Design the piece that carries a customer's NEMA 23 stepper on the end of a slide. Heights are from the face of the bearing head it rests on, on the screw's axis.
- Motor: M4 screws on a 47.14 mm square, 38.1 mm pilot, shaft up to 24 mm long. The shaft's tip may reach at most 6 mm below the head's face.
- Head: a 25.98 mm spigot, 3 mm high, sets the centre. Four 4.5 mm holes on 22 x 29 mm (across x up) lead through its 6 mm flange to M4 threads, 12 mm deep, in the beam.
- Shaft collar: 8 mm wide, its middle 11 mm up, turning within a 10.5 mm radius. A key must reach its screw from the back with the motor in place, whichever way round the collar is.
- The motor gives up to 0.6 N m.

Two centres matter here, the motor's pilot and the head's spigot, so I mill the block from 6061-T6 and bore both in one setting: 38.15 mm by 2 mm deep, and 26 mm through. The collar turns inside that same bore.

The thickness of 19 mm keeps a 24 mm shaft to 5 mm below the head's face. M4 x 25 screws run through the block and the head and enter the beam by 9 mm. Their counterbores, 9 mm deep, partly break into the pilot recess, and the heads end 3 mm below its floor, clear of the motor.

The key's slot in the back is 18 x 7 mm, centred 11 mm up. Its width across the axis lets the key in on either side of the shaft.

The outline is 57 mm square like the motor, with the corners cut by 5.5 mm. That leaves only 1.1 mm outside the motor's M4 threads, which are 10 mm deep, so the corners can't be cut further.

The model, in FreeCAD:

```python
"""Motor block. z = 0 lies on the bearing head; the motor bolts to the top."""

from math import atan2, degrees, radians, tan
import FreeCAD as App
import Part
from FreeCAD import Vector

TAP_DRILL = {3: 2.5, 4: 3.3, 5: 4.2, 22: 21}
CLEARANCE = {3: 3.4, 4: 4.5, 16: 16.2}
DRILL_POINT = 118
LEAD_IN = 0.4  # chamfer on bores, spigots and shaft ends
BLOCK_SCREW = (4, 25)
PORT_THREAD = BLOCK_SCREW[0]
PORT_PITCH = (22, 29)
BLOCK_SIZE, BLOCK_THICKNESS, BLOCK_CORNER = 57, 19, 5.5
MOTOR_PILOT = 38.1
MOTOR_PILOT_DEPTH = 2
MOTOR_PILOT_PLAY = 0.05
MOTOR_THREAD, MOTOR_HOLES, MOTOR_THREAD_DEPTH, MOTOR_DRILL_DEPTH = 4, 47.14, 10, 13  # NEMA 23
BLOCK_BORE = 26  # centres the block on the head; the collar and its screw's head turn in it
BLOCK_COUNTERBORE, BLOCK_SINK = 8, 9
KEY_SLOT = (18, 7)  # in the back
HEAD_FLANGE, HEAD_TONGUE = 6, 31
HEAD_WALL = 2
DRIVE_BEARING = (6, 19, 6, 10.2)  # 726A, a pair ground to its preload, so nothing is set at assembly
HUB_LENGTH = 8
DISC_LENGTH = 7
MOTOR_HUB_FLANGE = 3.5
SHOULDER_LENGTH = 5
PRELOAD_THREAD_LENGTH = 6.5
COLLAR_WIDTH = 8
CORNERS = [(1, 1), (-1, 1), (-1, -1), (1, -1)]
PORTS = [(i * PORT_PITCH[0] / 2, j * PORT_PITCH[1] / 2) for i, j in CORNERS]
MOTOR_SCREWS = [(i * MOTOR_HOLES / 2, j * MOTOR_HOLES / 2) for i, j in CORNERS]
BEARING_BACK = HEAD_WALL - HEAD_TONGUE
BEARING_FRONT = BEARING_BACK + 2 * DRIVE_BEARING[2]
HUB_AT = BEARING_FRONT + PRELOAD_THREAD_LENGTH
DISC_AT = HUB_AT + HUB_LENGTH
MOTOR_HUB_AT = DISC_AT + DISC_LENGTH
COLLAR_SEAT = MOTOR_HUB_FLANGE + SHOULDER_LENGTH
KEY_SLOT_AT = MOTOR_HUB_AT + COLLAR_SEAT + COLLAR_WIDTH / 2 - HEAD_FLANGE
PILOT_BORE = MOTOR_PILOT + MOTOR_PILOT_PLAY


def drill_point(d):
    return d / 2 / tan(radians(DRILL_POINT / 2))


def blind_tapped_hole(d, thread_depth, drill_depth):
    """Runs down from z = 0 and ends in the drill's point."""
    core = TAP_DRILL[d] / 2
    point = drill_point(2 * core)
    thread = Part.makeCylinder(d / 2, thread_depth, Vector(0, 0, -thread_depth))
    drill = Part.makeCylinder(core, drill_depth - thread_depth, Vector(0, 0, -drill_depth))
    tip = Part.makeCone(0, core, point, Vector(0, 0, -drill_depth - point))
    return thread.multiFuse([drill, tip])


def block_outline():
    s = BLOCK_SIZE / 2
    c = s - BLOCK_CORNER
    points = [(s, -c), (s, c), (c, s), (-c, s), (-s, c), (-s, -c), (-c, -s), (c, -s), (s, -c)]
    return Part.Face(Part.makePolygon([Vector(x, y, 0) for x, y in points]))


def motor_bore():
    """The bore and the motor's pilot, with their lead-ins."""
    bore, pilot = BLOCK_BORE / 2, PILOT_BORE / 2
    floor = BLOCK_THICKNESS - MOTOR_PILOT_DEPTH
    lower_lead = Part.makeCone(bore + LEAD_IN, bore, LEAD_IN)
    lower = Part.makeCylinder(bore, floor - LEAD_IN, Vector(0, 0, LEAD_IN))
    upper = Part.makeCylinder(pilot, MOTOR_PILOT_DEPTH - LEAD_IN, Vector(0, 0, floor))
    upper_lead = Part.makeCone(pilot, pilot + LEAD_IN, LEAD_IN, Vector(0, 0, BLOCK_THICKNESS - LEAD_IN))
    body = lower_lead.multiFuse([lower, upper, upper_lead])
    # turn the seam into a port's counterbore, so that it splits no face
    return body.rotated(Vector(0, 0, 0), Vector(0, 0, 1), degrees(atan2(PORTS[0][1], PORTS[0][0])))


def key_slot():
    r = KEY_SLOT[1] / 2
    y = KEY_SLOT[0] / 2 - r
    low, high = KEY_SLOT_AT - r, KEY_SLOT_AT + r
    outline = Part.Wire([
        Part.LineSegment(Vector(0, -y, low), Vector(0, y, low)).toShape(),
        Part.Arc(Vector(0, y, low), Vector(0, y + r, KEY_SLOT_AT), Vector(0, y, high)).toShape(),
        Part.LineSegment(Vector(0, y, high), Vector(0, -y, high)).toShape(),
        Part.Arc(Vector(0, -y, high), Vector(0, -y - r, KEY_SLOT_AT), Vector(0, -y, low)).toShape(),
    ])
    return Part.Face(outline).extrude(Vector(BLOCK_SIZE / 2, 0, 0))


block = block_outline().extrude(Vector(0, 0, BLOCK_THICKNESS))
block = block.cut(motor_bore())
for x, y in PORTS:
    block = block.cut(Part.makeCylinder(CLEARANCE[PORT_THREAD] / 2, BLOCK_THICKNESS, Vector(x, y, 0)))
    block = block.cut(Part.makeCylinder(BLOCK_COUNTERBORE / 2, BLOCK_SINK, Vector(x, y, BLOCK_THICKNESS - BLOCK_SINK)))
screw_hole = blind_tapped_hole(MOTOR_THREAD, MOTOR_THREAD_DEPTH, MOTOR_DRILL_DEPTH)
for x, y in MOTOR_SCREWS:
    block = block.cut(screw_hole.translated(Vector(x, y, BLOCK_THICKNESS)))
block = block.cut(key_slot())

result = block.removeSplitter()
Part.show(result)
```
